Two AA cells lie side by side, head to foot, and this part joins the plus of one to the minus of the other at the end of a battery bay, carrying up to 1.5 A. From the bay's floor and the line midway between the cells, the cell axes are 7.2 mm up and 7.5 to each side; one cell brings a plus button 5.1 across, the other presses through a coil spring, 4 inside and 5 outside, that is soldered to the part and pushes with about 6 N, and the part drops into a slot 26.2 wide and 0.56 thick, with a solid wall behind and guides 8 high. In one of the part's three places in the product a door hook, 7 wide and centred, swings through the part's plane down to 11.7 above the floor, the door closes at 14.6, and the yearly need is 300,000.

The wall behind takes the spring's push, so the contact can be a flat plate of 0.4 mm brass, which conducts well, solders easily and is plated with nickel against corrosion. At 300,000 a year it is stamped from strip.

The plate is 26 wide and 14.3 high. A pip 0.6 high faces each cell. One meets the plus button; the other, 3.6 across at its base, centres the spring before it is soldered. A barb on each edge stands out 0.35 and bites about 0.2 into the slot, so nothing else holds the plate.

A notch 8 wide and 3.5 deep in the top edge ends 10.8 above the floor. The hook passes with 0.5 at each side and 0.9 below. A matching notch in the lower edge leaves a web 7.3 high. Its 2.9 mm² loses less than 1 mV at 1.5 A. The scrap of a notch also gives room for the strip's pilot hole.

The part in build123d (millimetres):

```python
"""Bridge contact, drawn lying flat: y runs up from the bay's floor, x = 0 is midway between the cells, and the pips point to the cells, toward -z."""

from build123d import *

CELL_PITCH = 15
CONTACT_T, CONTACT_W, CONTACT_H, TAG_W, TAG_L = 0.4, 11, 14.3, 3.4, 5
CONTACT_R = 1
CONTACT_NOTCH = (8, 7)
PIP_D, PIP_H, BARB, BARB_Y = 2.4, 0.6, 0.35, 4.2  # a pip meets a cell's button or centres its spring; barbs bite the slot


def outline(points, radius=0):
    face = Face(Wire.make_polygon(points))
    return face.fillet_2d(radius, face.vertices()) if radius else face


def turned(profile, at=Plane.XY):
    """A profile of (radius, height) points, revolved about the plane's normal."""
    return at * Solid.revolve(Plane.XZ * outline(profile), 360, Axis.Z)


def cell_rows(count):
    return [(k - (count - 1) / 2) * CELL_PITCH for k in range(count)]


def barbed_edge(x):
    """The side of a contact, as (x, y, corner radius)."""
    return [(x, 0, CONTACT_R), (x, BARB_Y - 2, 0), (x + BARB, BARB_Y, 0), (x + BARB, BARB_Y + 0.3, 0), (x, BARB_Y + 0.4, 0), (x, CONTACT_H, CONTACT_R)]


def contact_blank(bridge):
    """A bridge has notches, one of which lets a door's hook pass; an end contact has a tag for its lead."""
    x, y = (size / 2 for size in CONTACT_NOTCH)
    half = ([(x, y, CONTACT_R), (x, 0, CONTACT_R), *barbed_edge((CONTACT_W + CELL_PITCH) / 2), (x, CONTACT_H, CONTACT_R), (x, CONTACT_H - y, CONTACT_R)] if bridge else
            [(TAG_W / 2, -TAG_L, CONTACT_R), (TAG_W / 2, 0, CONTACT_T / 2), *barbed_edge(CONTACT_W / 2)])
    return half + [(-u, v, radius) for u, v, radius in half[::-1]]


blank = contact_blank(True)
pips = cell_rows(2)

pip = lambda x, up: turned([(0, up), (PIP_D / 2 + PIP_H, up), (PIP_D / 2, up - PIP_H), (0, up - PIP_H)], Plane((x, CONTACT_H / 2, 0)))
with BuildPart() as plate:
    with BuildSketch() as flat:
        Polygon(*((x, y) for x, y, _ in blank), align=None)
        for x, y, radius in blank:
            if radius:
                fillet(flat.vertices().sort_by_distance((x, y, 0))[0], radius)
    extrude(amount=CONTACT_T)
    add([pip(x, 0) for x in pips])
    add([pip(x, CONTACT_T) for x in pips], mode=Mode.SUBTRACT)

result = plate.part
```
